This post keeps stacked furnace trays in line; it carries none of their weight. Measure everything from the centre of its foot.

It stands loose on a 24 mm wide bar in a socket of 33 mm bore, whose mouth is at 39 mm. Two opposed catches, 8 mm wide with 26 mm between their faces, reach into the bore from 9 to 15 mm up. The post must drop past them, turn 45 degrees and then be held against being pulled out.

Sleeves with a 34 mm bore and tray eyes with a 40 mm bore are lowered over it by hand, often slightly off line. The highest tray ends at 399 mm, and users may add a 75 mm sleeve. The chamber allows 640 mm.

Someone may pull 300 N sideways at the tip when it is cold. In use it sees 580 °C and nitriding gas. It needs a spot for marking that sleeves can't rub. We make 1,000 a year.

The catches suggest the section: a cross has flutes that pass them and ribs that lock under them. I make it 32 mm over the ribs, 1 mm clear of the sleeve all round, with 9 mm ribs and R4 in the flutes.

A 300 N pull acts 516 mm above the socket's mouth. Over a modulus of about 1,620 mm³ that is 95 MPa, acceptable for cast 25Cr-20Ni steel.

The toes are 7 mm high, which leaves 2 mm of lift below the catches. Above them the ribs are notched to 24 mm, 1 mm clear of each catch, and then widen over 8 mm back to full size.

At 555 mm long, the post still stands 81 mm above the top tray with the extra sleeve in place. The last 16 mm taper to 24 mm, to lead eyes and sleeves on. A marking pad sits in one flute, 12 mm from the axis and so out of the sleeves' reach.

It is investment cast in a two-part die parted through one pair of ribs and gated at the foot, which is then ground square.

The part in build123d (millimetres):

```python
"""Post."""

from build123d import *

EDGE_R = 1.5
LEAD_IN = 1
POST_D, POST_L, POST_RIB, FLUTE_R = 32, 555, 9, 4
TIP_D, TIP_L = 24, 16
PAD_L, PAD_W, PAD_FACE, PAD_BELOW_TIP = 45, 13, 12, 65
TOE_H, NECK_D, NECK_H, NECK_RUN = 7, 24, 8, 8  # the ribs are notched for the catches

r, neck_r, neck_top = POST_D / 2, NECK_D / 2, TOE_H + NECK_H
foot = [(0, 0), (r - LEAD_IN, 0), (r, LEAD_IN), (r, TOE_H), (neck_r, TOE_H), (neck_r, neck_top), (r, neck_top + NECK_RUN)]
with BuildPart() as post:
    with BuildSketch() as section:
        Rectangle(2 * POST_D, POST_RIB)
        Rectangle(POST_RIB, 2 * POST_D)
        fillet(section.vertices().sort_by_distance((0, 0, 0))[:4], FLUTE_R)
    extrude(amount=POST_L)
    with BuildSketch(Plane.XY.offset(POST_L - PAD_BELOW_TIP)):  # marking pad in one flute
        Rectangle(PAD_FACE, PAD_W, rotation=-45, align=(Align.MIN, Align.CENTER))
    extrude(amount=-PAD_L)
    with BuildSketch(Plane.XZ) as profile:  # the ribs end on a round, with a taper that leads eyes and sleeves on
        Polygon(*foot, (r, POST_L - TIP_L), (TIP_D / 2, POST_L), (0, POST_L), align=None)
        tip = profile.vertices().group_by(Axis.Y)[-1].sort_by(Axis.X)[-1]
        neck = [v for v in profile.vertices() if v.X == neck_r and v.Y <= neck_top]
        fillet([tip, *neck], EDGE_R)
    revolve(axis=Axis.Z, mode=Mode.INTERSECT)

result = post.part
```
